- Drives the toothed belt of a small linear axis: 60 mm of travel a turn, up to 2000 rpm.
- Belt: AT3, 3 mm pitch, 8 mm wide, steel-corded polyurethane. Datum: the belt's centre plane.
- Shaft: 10 mm, with a 3 x 3 x 8 mm key centred on the datum and standing 1.2 mm proud.
- On the shaft, a collar 12.5 mm across begins 6 mm to one side of the datum. A bearing's inner ring begins 6 mm to the other.
- Tunnel around it: 12.2 mm wide and 26 mm high.
- The belt must be kept from running off sideways.
- Load: 95 N peak thrust, 145 N belt pretension, reversing.
- 600 a year.

Sixty millimetres a turn at 3 mm pitch is 20 teeth, a pitch radius of 9.55 mm. Peak torque is 95 × 9.55 = 0.91 N m. The key then pushes with 181 N on about 5 x 1.2 mm, or 30 MPa, so aluminium will do and keeps the inertia low. The blank is turned, and the teeth are hobbed.

A hob needs a free run-out, so the side flanges are separate rings, pressed onto 15.5 mm seats after hobbing. The teeth are 8.5 mm wide, which leaves the belt 0.5 mm.

A 12.5 mm hub, 12 mm long, fills the space between collar and bearing and locates the pulley. The keyway reaches 6.4 mm from the axis, so it breaks through the hub's short ends. The key lies inside them, under the teeth, where about 1.7 mm of metal is left at the keyway's corners.

The model, in CadQuery:

```python
"""Slim drive pulley."""

import math
import cadquery as cq


class AT3:
    pitch, teeth = 3, 20
    line, high = 0.2, 1.1
    root, hob, angle = 2.4, 0.9, 20


TOOTH_PLAY = 0.06


def radii(belt):
    """Pitch circle, tips and roots of the pulley; an AT belt's teeth bear on the roots."""
    pitch = belt.pitch * belt.teeth / (2 * math.pi)
    return pitch, pitch - belt.line, pitch - belt.line - belt.high


SLIM_BEARING, SLIM_HUB_Y = (10, 19, 5), 6
SLIM_SHAFT_COLLAR = (12.5, 2)
SLIM_KEY, SLIM_KEY_SUNK = (3, 3, 8), 1.8  # DIN 6885 A
SLIM_PULLEY_W = 10.5
SLIM_FLANGE_T = 1
SLIM_FLANGE_SEAT_D = 15.5
SLIM_FLANGE_LEAD_IN = 0.2
SLIM_TEETH_W = SLIM_PULLEY_W - 2 * SLIM_FLANGE_T


def polar(r, a):
    return r * math.cos(a), r * math.sin(a)


def involute(base, r):
    return math.tan(a := math.acos(min(base / r, 1))) - a


def toothed(teeth, base, tips, roots, half):
    """A toothed outline with a gap on +x. Its flanks are involutes, and radial inside the base circle, where half a gap takes the angle half."""
    foot, step = max(base, roots), 2 * math.pi / teeth
    flank = [(r, half + involute(base, r)) for r in (tips, (tips + 2 * foot) / 3, foot)]
    outline = cq.Workplane("XY").moveTo(*polar(tips, -flank[0][1]))
    for a in (k * step for k in range(teeth)):
        down, up = [polar(r, a - h) for r, h in flank], [polar(r, a + h) for r, h in reversed(flank)]
        floor = [polar(roots, a + s * flank[-1][1]) for s in (-1, 0, 1)]
        outline = outline.threePointArc(*down[1:])
        if base > roots:
            outline = outline.lineTo(*floor[0])
        outline = outline.threePointArc(*floor[1:])
        if base > roots:
            outline = outline.lineTo(*up[0])
        outline = outline.threePointArc(*up[1:])
        outline = outline.threePointArc(polar(tips, a + step / 2), polar(tips, a + step - flank[0][1]))
    return outline.close()


def pulley_gap(belt):
    """The base circle of a pulley's flanks, and half a gap's angle there."""
    tips, base = radii(belt)[1], belt.hob * belt.teeth / 2 * math.cos(math.radians(belt.angle))
    return base, (belt.root + TOOTH_PLAY * belt.pitch) / 2 / tips - involute(base, tips)


def pulley_teeth(belt):
    base, half = pulley_gap(belt)
    return toothed(belt.teeth, base, *radii(belt)[1:], half)


def keyway(bore, key, sunk):
    """Width and reach of a hub's keyway."""
    return key[0], bore / 2 + key[1] - sunk + 0.2


def slim_pulley_blank():
    seats = (
        cq.Workplane("XY")
        .circle(SLIM_FLANGE_SEAT_D / 2)
        .extrude(SLIM_PULLEY_W / 2, both=True)
        .faces("<Z or >Z")
        .edges()
        .chamfer(SLIM_FLANGE_LEAD_IN)
    )
    return pulley_teeth(AT3).extrude(SLIM_TEETH_W / 2, both=True).union(seats)


width, reach = keyway(SLIM_BEARING[0], SLIM_KEY, SLIM_KEY_SUNK)
collar = cq.Workplane("XY").circle(SLIM_SHAFT_COLLAR[0] / 2).extrude(SLIM_HUB_Y, both=True)
bore = cq.Workplane("XY").circle(SLIM_BEARING[0] / 2).extrude(SLIM_HUB_Y, both=True)
key_slot = cq.Workplane("XY").box(reach, width, 2 * SLIM_HUB_Y, centered=(False, True, True))

result = slim_pulley_blank().union(collar).cut(bore).cut(key_slot)
```
